Each wheel of a rail cart is pressed on its axle, and an end washer must keep it there. The same washer clamps wheel, sleeves and bearing against the axle's shoulder.

From the wheel's outer face: the axle ends 1 mm inside it. The hub is 90 mm in diameter, with a 50 mm bore that has a 1 mm chamfer. One M16 x 45 bolt on the axis is drawn to 120 N m, about 37 kN, over a lock washer 25.4 mm across and 3.4 thick. The axle's thread is 30 mm deep, but a 60° centre, 19 mm wide at the axle's end, cuts into its first 4.3 mm. When the wheelset is taken out, the 10 mm bolt head must pass a strut 34 mm out from the wheel's face. Outdoors never; dust always. 240 a year.

This is a plain disc, 70 mm across and 15 thick, laser-cut from S235 with a 17.5 mm hole, then tumbled and blackened. It needs no turned step, because the axle ends 1 mm short and the disc bears on the hub alone.

The thickness comes from bending. The bolt pushes at a radius of about 10.6 mm and the hub holds at about 30.5. Across a diameter that gives 18.7 kN x 0.64 x 19.9 mm = 238 N m; over 52.5 x 15² / 6 = 1.97 cm³ it is 121 MPa. A 10 mm disc would see 272 MPa and yield.

With washer and bolt head the stack stands out 28.4 mm, so it passes the strut by more than 5. The bolt still reaches 25.6 mm into the axle, short of the thread's end. Past the centre that leaves 21.3 mm in full thread, well over one diameter.

CAD program (CadQuery, mm):

```python
"""Retainer."""

import cadquery as cq

RETAINER_D = 70
RETAINER_T = 15
CLEARANCE = {3: 3.2, 4: 4.5, 5: 5.5, 6: 6.6, 8: 9, 10: 11, 16: 17.5}
outer = RETAINER_D
bore = CLEARANCE[16]
length = RETAINER_T

result = cq.Workplane("XY").circle(outer / 2).circle(bore / 2).extrude(length)
```
